The carriage of a lift hangs on one strand of an endless duplex roller chain. This part grips the strand without opening the chain.

- Chain 16B-2: pitch 25.4 mm, rollers 15.88 mm, 17 mm between inner plates, rows 31.88 mm apart, plates 21 mm high.
- The strand runs vertically, its middle 50 mm out from the carriage's plate. A fixed keeper stands 0.3 mm behind the chain's plates.
- The carriage plate is 12 mm thick. It has two upright slots for M12 bolts, 56 mm apart, on a line 24.8 mm in front of the chain's centre line.
- For levelling, the part shifts 13 mm up or down. An M10 screw presses on its top from above, on the slots' line, 18 mm from the plate.
- Worst pull: 6.1 kN upward, if one chain takes the whole lift.
- Dusty and damp. 50 a year.

Teeth that stand between the rollers hold the chain by shape, so no link is cut and grip doesn't depend on friction. The gap between rollers is 25.4 − 15.88 = 9.52 mm; the teeth are 9.4 mm thick and 16 mm wide.

There are two rows of three, 17 mm high, on a block of 90 × 85 × 28 mm. The block's face lies 0.3 mm from the chain's plates. With the keeper behind, the chain has 0.6 mm of play and can't climb out.

At 6.1 kN each tooth takes 1.02 kN, 10.8 mm above its root: 47 MPa. If one pair carries it all, 140 MPa. I mill the block from C45 in one piece, since welded teeth would not hold the pitch, and zinc plate it.

Two blind M12 threads, 22 mm deep, enter from the face at the carriage plate. The flat top takes the levelling screw.

The model, in FreeCAD:

```python
"""Chain anchor."""

import FreeCAD as App
import Part
from FreeCAD import Vector
from math import radians, tan

PITCH = {4: 0.7, 5: 0.8, 6: 1, 8: 1.25, 10: 1.5, 12: 1.75, 14: 2, 16: 2, 20: 2.5}
CHAIN_P = 25.4
STRAND_GAP = 31.88
CHAIN_X = 877
BACK_X = 815
BACK_T = 12
BACK_OUT = BACK_X + BACK_T
COMB_L, COMB_W, COMB_BASE, COMB_TOOTH = 90, 85, 28, (9.4, 16, 17)  # the block's length, width and thickness; a tooth's thickness, width and height
COMB_BOLT, COMB_BOLTS, BLIND_THREAD_L = 12, (-28, 28), 22


def tapped_hole(d, depth, start, direction):
    """A blind thread from start along direction, over its core hole and the drill's point."""
    core, floor = (d - PITCH[d]) / 2, depth + 3 * PITCH[d]
    thread = Part.makeCylinder(d / 2, depth, start, direction)
    drilled = Part.makeCylinder(core, floor, start, direction)
    point = Part.makeCone(core, 0, core * tan(radians(31)), start + direction * floor, direction)
    return thread.multiFuse([drilled, point]).removeSplitter()


def make_chain_anchor():
    """Two rows of three teeth stand between the rollers of the 16B-2 chain. Its face y = 0 is bolted to the carriage's plate.

    Drawn lying: x runs along the chain, which is upright in use, and the teeth point toward +z, where the keeper stands.
    """
    block = Part.makeBox(COMB_L, COMB_W, COMB_BASE, Vector(-COMB_L / 2, 0, 0))
    thickness, width, height = COMB_TOOTH
    teeth = []
    for x in (-CHAIN_P, 0, CHAIN_P):
        for y in (-STRAND_GAP / 2, STRAND_GAP / 2):
            corner = Vector(x - thickness / 2, CHAIN_X - BACK_OUT + y - width / 2, COMB_BASE)
            teeth.append(Part.makeBox(thickness, width, height, corner))
    part = block.multiFuse(teeth).removeSplitter()
    for x in COMB_BOLTS:
        part = part.cut(tapped_hole(COMB_BOLT, BLIND_THREAD_L, Vector(x, 0, COMB_BASE / 2), Vector(0, 1, 0)))
    return part


result = make_chain_anchor()
Part.show(result)
```
